One shaft carries a tilting camera platform between two side walls and turns with it. Datum: mid-length; "near" is negative.

- Fixed bronze bushes of 6.38 mm bore are centred at ±55.9 mm.
- The platform hangs on a like bush centred at -43.4 mm, and on a hub that an M3 set screw locks at +48 mm.
- Set collars of 6.35 mm bore, 7.94 mm wide, are centred at ±64.7 mm. Their M4 set screws must leave no burr where the shaft slides.
- The ends may stand up to 2 mm out of the collars.
- Each side bears 60 N from camera and hand. The near side also takes up to 147 N from the drive's teeth.
- It swings through 50°, dry. 100 a year.

The near side decides the section: (60 + 147) N × 12.5 mm / 24.9 mm³ = 104 MPa at the full 6.33 mm. Stainless 303 yields near 240 and needs no plating.

Set screws raise burrs, which would score a bush when the shaft is drawn. Each screw therefore stands in a groove 4.8 mm across and 5 mm wide. There are three: one for each collar and one for the hub. None is cut at -48 mm to make the ends alike, because the smaller section would more than double the bending stress there. The grooves run all round, so the shaft can be fitted at any angle.

The rod is faced, chamfered and grooved from each end, then ground to leave 0.05 mm of play in the bushes. At 138.55 mm it stands 0.6 mm out of each collar.

CAD program (CadQuery, mm):

```python
"""Tilt shaft. Along x, about its middle."""

import cadquery as cq

INCH = 25.4
M3 = 3
EDGE = 0.3  # edge break and lead-in of turned pieces
YOKE_W = 115
PLATFORM_W = 90
SHAFT_D, SHAFT_PROUD = 6.33, 0.6  # one shaft through both cheeks, turning with the platform
GROOVE_D, GROOVE_W = 4.8, 5  # under the three set screws; the shaft keeps its full section at -48
BUSH_BORE = 6.38
BUSH_FLANGE_T = INCH / 16
TILT_WASHER_T = 1.6
TILT_COLLAR = dict(bore=INCH / 4, d=INCH / 2, width=INCH * 5 / 16, screw=4, screw_l=4)
TILT_HUB = dict(bore=BUSH_BORE, d=INCH / 2, width=6, screw=M3, screw_l=4)  # locks the platform to the shaft
TILT_END_PLAY = 0.1
TILT_COLLAR_X = (YOKE_W + TILT_END_PLAY) / 2 + BUSH_FLANGE_T + TILT_WASHER_T
HUB_GROOVE_X, COLLAR_GROOVE_X = (PLATFORM_W + TILT_HUB["width"]) / 2, TILT_COLLAR_X + TILT_COLLAR["width"] / 2
SHAFT_L = 2 * (TILT_COLLAR_X + TILT_COLLAR["width"] + SHAFT_PROUD)

shaft = (
    cq.Workplane("YZ")
    .workplane(offset=-SHAFT_L / 2)
    .circle(SHAFT_D / 2)
    .extrude(SHAFT_L)
    .edges("%CIRCLE")
    .chamfer(EDGE)
)
grooves = (
    cq.Workplane("XY")
    .pushPoints([(x, SHAFT_D / 2) for x in (-COLLAR_GROOVE_X, HUB_GROOVE_X, COLLAR_GROOVE_X)])
    .rect(GROOVE_W, SHAFT_D - GROOVE_D)
    .revolve(360, (0, 0, 0), (1, 0, 0))
)

result = shaft.cut(grooves)
```
